This part closes the gear case of a robot's left wheel arm and links the arm to its spring, pivot and switch. Datum: pivot axis at the motor's face; x to the axle, y up, z outboard, in mm.

- Case: rim at z 17.5, outline 14.5 round the line from x 0 to 52.4. 1.75 pilots at x 17.2 and 45.5, y ±12.4.
- Gear pins, 2 across, ending at z 19, at x 11.5, 23 and 37. The gears on them end at z 8.7, 11.8 and 17.2.
- Wheel shaft: 4 across, to z 20.1, at x 52.4. Needs an outer bearing.
- Pivot bearing in the body: bore 6.24, z 20.2 to 22.8.
- Spring: 0.8 wire hook, pulls 13 N along x at y 27.5.
- Switch lever: 22 to 25 above the pivot, tip at z 13. It must be pushed to x 10.3 when the arm hangs 24° down.
- Body wall at z 22, or 19.8 where x is below 7, level with the lid's top edge; it leans away below.
- Body roof at y 15.1 to 17.6. The spring lever passes up through a slot in it, z 15.5 to 19.8, and must stop the arm at 24° against the slot's edge on the axle's side, at x 11.7. Where x is below 1 the slot starts at z 10.5, to let the finger through.
- Grease inside, dust outside; 200,000 a year.

Pins, shaft and pivot must stay in line under the spring's pull, so the lid is a single moulding in 30% glass-filled nylon, parted on its joint face.

- **Plate:** 2 thick, with a 1 mm ridge that laps into the case against dust.
- **Pins:** the first sits in a round hole and locates the lid. The other two have slots with 0.15 of play each way along the row, so shrinkage can't bind them. Posts reach down to just above the first two gears.
- **Spring lever:** 7 wide, and 3.5 thick once it is clear of the case. At its root, still 2 thick, 13 N × 13.4 mm over 16.3 mm³ gives 11 MPa, which is low for this nylon. Its edge on the axle's side meets the roof's slot 20.8 from the pivot and stops the arm at 24°. The 11 MPa leaves out that knock: the spring alone puts in about 0.12 J when a raised wheel is let go, so it must be tried on moulded lids.
- **Finger:** 3.5 across, it reaches inward to z 11 and overlaps the switch lever by 2.
- **Bearings:** a 6 mm stub for the pivot, cored to avoid sinks, and a 4.1 bore for the shaft inside a raised boss.

The model, in CadQuery:

```python
"""Left gear lid."""

import cadquery as cq

DRAFT = 0.6  # degrees, on the posts and the finger
CLEAR = 2.4  # for the 2.2 thread-forming screws
PIN = 2  # steel pins of gears and rollers
FINE = 0.5
COARSE = 0.7
PINION = 12
CLUSTER = 34
THIRD = 44
THIRD_PINION = 14
OUTPUT = 30
FACE, STAIR = 2.8, 3.1  # width of a wheel; rise from one stage to the next
CLUSTER_H, PITCH = FACE + STAIR + 0.2, FINE * (PINION + CLUSTER) / 2
ARM_PINS = (PITCH, 2 * PITCH, 2 * PITCH + FINE * (PINION + THIRD) / 2)
ARM = ARM_PINS[2] + COARSE * (THIRD_PINION + OUTPUT) / 2
WHEEL_R = 32.5
ARM_R = 14.5
CASE_TOP = 17.5
LID_TOP = 19.5
CASE_SCREWS, CASE_BULGE = ((17.2, 12.4), (17.2, -12.4), (45.5, 12.4), (45.5, -12.4)), 5.4
FIRST_GEAR = 2.6
ARM_PIN_Z, ARM_PIN_L, PIN_SLOT = 1, 18, 0.15
TRUNNION_D = 6
TRUNNION_END = 22.7
LEVER_W = 7
LEVER_T = 3.5
SPRING_Z = 60
SPRING_EYE = 0.7
SPRING_EYE_D = 2.2
FINGER, FINGER_D, FINGER_END = (-1.5, 24.5), 3.5, 11  # on the spring lever; works the wheel switch in the last 3 degrees of the drop


def level(z, x=0, y=0):
    return cq.Workplane("XY", origin=(x, y, z))


def post(centre, z0, z1, d):
    """Round post that measures d at its free end z1."""
    return level(z1, *centre).circle(d / 2).extrude(z0 - z1, taper=-DRAFT)


def seat(x, z, d):
    # the first pin, whose seat in the case is short, locates the lid; the other two lie in slots along their row
    plane = level(z, x)
    return plane.circle(d / 2) if x == ARM_PINS[0] else plane.slot2D(d + 2 * PIN_SLOT, d)


pins, eye = [(x, 0) for x in ARM_PINS], SPRING_Z - WHEEL_R
mouths = [*[FIRST_GEAR + CLUSTER_H + k * STAIR + 0.1 for k in (0, 1)], CASE_TOP]

# spring lever
lever_end, step = eye + 3.5, ARM_R + 0.2
lever = (
    cq.Workplane("YZ")
    .polyline([
        (0, CASE_TOP),
        (step, CASE_TOP),
        (step, LID_TOP - LEVER_T),
        (lever_end, LID_TOP - LEVER_T),
        (lever_end, LID_TOP),
        (0, LID_TOP),
    ])
    .close()
    .extrude(LEVER_W / 2, both=True)
    .edges("|Z and >Y")
    .fillet(2)
)

# lap joint
lap_r, lap_inner_r = ARM_R - 1.95, ARM_R - 3
lap = (
    level(CASE_TOP)
    .moveTo(ARM / 2, 0)
    .slot2D(ARM + 2 * lap_r, 2 * lap_r)
    .moveTo(ARM / 2, 0)
    .slot2D(ARM + 2 * lap_inner_r, 2 * lap_inner_r)
    .extrude(-1)
    .pushPoints(CASE_SCREWS)
    .circle((CASE_BULGE + 2 * 1.95 - 3.6) / 2)
    .cutBlind(-1)
)

lid = (
    level(CASE_TOP)
    .moveTo(ARM / 2, 0)
    .slot2D(ARM + 2 * ARM_R, 2 * ARM_R)
    .extrude(LID_TOP - CASE_TOP)
    .pushPoints(CASE_SCREWS)
    .circle(CASE_BULGE / 2)
    .extrude(LID_TOP - CASE_TOP)
    .union(lever)
    .union(post(FINGER, CASE_TOP, FINGER_END, FINGER_D))
    .union(lap)
)
for pin, z in zip(pins, mouths[:2]):
    lid = lid.union(post(pin, CASE_TOP, z, 4.2 + 2 * PIN_SLOT))

lid = lid.union(level(LID_TOP).circle(TRUNNION_D / 2).extrude(TRUNNION_END - LID_TOP))
lid = lid.union(level(LID_TOP, ARM).circle(9 / 2).extrude(1.8, taper=10))
for x in ARM_PINS:
    lid = lid.union(level(LID_TOP, x).circle(4.6 / 2).extrude(0.6, taper=30))

for x, z in zip(ARM_PINS, mouths):
    lid = lid.cut(seat(x, z, PIN + 0.05).extrude(ARM_PIN_Z + ARM_PIN_L + 0.1 - z))
    lid = lid.cut(seat(x, z, PIN + 1.05).extrude(0.6, taper=45))

lid = (
    lid.cut(level(CASE_TOP, ARM).circle(4.1 / 2).extrude(LID_TOP + 0.7 - CASE_TOP))
    .cut(level(CASE_TOP, ARM).circle(5.1 / 2).extrude(0.6, taper=45))
    .cut(level(CASE_TOP).circle(2.6 / 2).extrude(TRUNNION_END - 1.5 - CASE_TOP))
    .pushPoints(CASE_SCREWS)
    .circle(CLEAR / 2)
    .cutThruAll()
    .pushPoints([(SPRING_EYE, eye)])
    .circle(SPRING_EYE_D / 2)
    .cutThruAll()
)

result = lid
```
